A wire cut EDM machine of 2,160 kg, with up to 500 kg of work on its moving table, stands on four levelling feet with flat round bases of 104 mm, and each base needs something under it that grips a concrete floor and evens out its roughness without letting the machine rock. On an uneven floor two diagonal feet may carry everything, 2,660 x 9.81 / 2 = 13 kN each. Coolant and way oil reach the floor, the part must stay on its foot when the machine is lifted, and we need 1,200 a year.

The pad has to grip, and yet hardly give under 13 kN. I cut it from 4 mm NBR sheet, which stands oil and water-based coolant. Under the 104 mm base the pressure is 13,000 / 8,495 mm2 = 1.5 MPa. The loaded face is 6.5 times the free rim (8,495 against π x 104 x 4 = 1,307 mm2), so the rubber can bulge little and the foot stands firmly.

The outline is a square of 108 mm, which leaves 2 mm outside the base at the closest points, so it can be glued on without exact centring. Squares also lie edge to edge in the sheet, where discs would leave waste between them. The corners have a 6 mm radius. At 1,200 a year a simple steel rule die pays, and it cuts the whole outline in one stroke.

CAD program (FreeCAD, mm):

```python
"""Floor pad."""

import FreeCAD as App
import Part
from FreeCAD import Vector

FLOOR_PAD = 4

size = 108
r = 6

pad = Part.makeBox(size, size, FLOOR_PAD, Vector(-size / 2, -size / 2, 0))
corners = [e for e in pad.Edges if abs(e.CenterOfMass.z - FLOOR_PAD / 2) < 1e-6 and e.BoundBox.ZLength > FLOOR_PAD / 2]
pad = pad.makeFillet(r, corners)

result = pad
Part.show(result)
```
